A prosthetic hand presses objects against a hard, smooth palm with up to 16 N, and needs a surface there that keeps them from slipping. Taking the middle of the wrist edge as datum, with x toward the fingers and z toward the thumb, the flat palm face runs to x 67.7, where the finger notches begin. Its lower edge lies at z −33 at the wrist and falls to −39 from x 41 on; both are measured before a 3 mm rounding. Past x 35 the upper edge lies at about z 38, and is rounded too. The thumb's recess, with its sill, takes up everything above z 8 between x 6 and 35. The surface meets sweat and gets wiped clean. Ten hands are built a year.

Grip is all that is asked, so this is a 1 mm sheet of rubber, cut to an outline and glued on. Ten a year don't justify a moulded pad.

The outline is an L, 64.5 mm each way, that goes round the thumb's recess. It keeps 3 mm below the recess and 1 mm in front of it, so the moving thumb doesn't catch its edge. At the fingers it ends at x 67, 0.7 mm short of the notches. The lower edge slants in toward the wrist as the palm does. All corners are rounded, because a sharp corner is where a glued sheet starts to peel. The shallow bend in the lower edge has a radius of 60 mm.

The part in FreeCAD (millimetres):

```python
"""Palm pad. The origin is the middle of the wrist edge, on the palm's face; the fingers lie toward -x, the thumb toward +y, and z points out of the palm."""

import math

import FreeCAD as App
import Part
from FreeCAD import Vector

PAD_T = 1
PALM_PAD = [(-67, -36, 4), (-32, -36, 60), (-2.5, -30, 3), (-2.5, 5, 1), (-36, 5, 1), (-36, 28.5, 1), (-53, 28.5, 20), (-67, 25, 2)]


def outline(corners):
    """A polygon; the third number rounds that corner."""
    points = [Vector(u, v, 0) for u, v, radius in corners]
    arcs = []
    for i, (u, v, radius) in enumerate(corners):
        corner = points[i]
        back = (points[i - 1] - corner).normalize()
        ahead = (points[(i + 1) % len(points)] - corner).normalize()
        half = back.getAngle(ahead) / 2
        reach = radius / math.tan(half)
        middle = corner + (back + ahead).normalize() * (radius / math.sin(half) - radius)
        arcs.append((corner + back * reach, middle, corner + ahead * reach))

    edges = []
    for i, (start, middle, end) in enumerate(arcs):
        edges.append(Part.Arc(start, middle, end).toShape())
        edges.append(Part.LineSegment(end, arcs[(i + 1) % len(arcs)][0]).toShape())
    return Part.Face(Part.Wire(edges))


corners = PALM_PAD
thickness = PAD_T

result = outline(corners).extrude(Vector(0, 0, thickness))
Part.show(result)
```
